- Twenty a year, two for each hand-pushed lifter.
- The piece holds the outer end of a front wheel's axle and ties it to the chassis leg. A second cheek holds the inner end.
- Datum: the wheel's axis. The floor is 62.5 mm below it.
- Axle: a 15 mm shoulder, with its head outside. The shoulder leaves room for about 4 mm of cheek.
- Wheel: 125 mm diameter, hub 50 mm long. It needs 1.5 mm of end play, which a packer on the leg provides.
- Leg: starts 96 mm behind the axis and spans from 40.5 mm below to 39.5 mm above it. The packer covers its outer face from 96 to 150 mm behind the axis.
- Load: if one wheel carries the whole machine, 1.1 kN reaches this cheek.

A flat plate does the job, because the packer already sets the wheel's play. It is laser-cut from 4 mm S235 and welded to the packer.

The plate is 80 mm high, like the leg. At the leg's front end, 1.1 kN x 96 mm over a section modulus of 4,270 mm³ gives 25 MPa. In the axle's hole the pressure is 1,100 / (15 x 4) = 18 MPa.

It reaches 150 mm back, to the packer's end, and 32 mm ahead of the axis. That leaves 24.5 mm of steel in front of the hole, while the tyre still stands 30.5 mm further forward and meets an obstacle first. The upper front corner is rounded to 28 mm.

Welding would pull a finished hole out of line with the inner cheek. The 15 mm hole is therefore reamed after welding, in line with the inner cheek's hole.

The part in build123d (millimetres):

```python
"""Outer fork cheek."""

from collections import namedtuple
from build123d import *

DOWN = (0, 0, -1)
STANDING = (Align.CENTER, Align.CENTER, Align.MIN)
Holes = namedtuple("Holes", "kind spots way d depth through pitch head", defaults=(True, None, None))


def reamed(spots, way, d, depth, through=False):
    return Holes("reamed", spots, way, d, depth, through)


def pilot(holes):
    """Diameter and depth of the drill that goes before a tap or a reamer."""
    if holes.kind == "tapped":
        return round(holes.d - holes.pitch, 1), holes.depth + 2 * holes.pitch
    return round(holes.d) - (0.25 if holes.d > 13 else 0.15), holes.depth + 1


WHEEL_D = 125  # diameter over the tread
WHEEL_BORE = 15  # bearings' bore, for the axle
GROUND_GAP = 22
LEG_H = 80
RAIL_Z = GROUND_GAP + LEG_H
AXLE_Z = WHEEL_D / 2
FORK_NOSE = 32
FORK_TAIL = 150
FORK_OUTER_T = 4
FORK_OUTLINE = [(-FORK_NOSE, GROUND_GAP - AXLE_Z, 8), (FORK_TAIL, GROUND_GAP - AXLE_Z, 4), (FORK_TAIL, RAIL_Z - AXLE_Z, 4),
                (-FORK_NOSE, RAIL_Z - AXLE_Z, 28)]
OUTER_FORK_HOLES = [reamed([(0, 0, FORK_OUTER_T)], DOWN, WHEEL_BORE, FORK_OUTER_T, True)]


def toward(at, way, across=None):
    """A place whose z points along way."""
    return Location(Plane(at, x_dir=across, z_dir=way))


def outline(points):
    """A face through corners (x, y) or (x, y, radius)."""
    turning = sum(a[0] * b[1] - a[1] * b[0] for a, b in zip(points, [*points[1:], points[0]]))
    with BuildSketch(mode=Mode.PRIVATE) as shape:
        Polygon(*[p[:2] for p in (points if turning > 0 else points[::-1])], align=None)
        for x, y, radius in [p for p in points if len(p) == 3]:
            fillet(shape.vertices().sort_by_distance((x, y, 0))[0], radius)
    return shape.sketch


def drill(*tables):
    for holes in tables:
        with Locations(*[toward(p, holes.way) for p in holes.spots]):
            Cylinder(holes.d / 2, holes.depth, align=STANDING, mode=Mode.SUBTRACT)
            if holes.kind in ("tapped", "reamed") and not holes.through:
                Cylinder(pilot(holes)[0] / 2, pilot(holes)[1], align=STANDING, mode=Mode.SUBTRACT)
            if holes.kind == "countersunk":
                Cone(holes.head[0] / 2, holes.d / 2, (holes.head[0] - holes.d) / 2, align=STANDING, mode=Mode.SUBTRACT)
            if holes.kind == "counterbored":
                Cylinder(holes.head[0] / 2, holes.head[1], align=STANDING, mode=Mode.SUBTRACT)


def make_plate(points, t, *holes):
    with BuildPart() as piece:
        extrude(outline(points), t)
        drill(*holes)
    return piece.part


result = make_plate(FORK_OUTLINE, FORK_OUTER_T, *OUTER_FORK_HOLES)
```
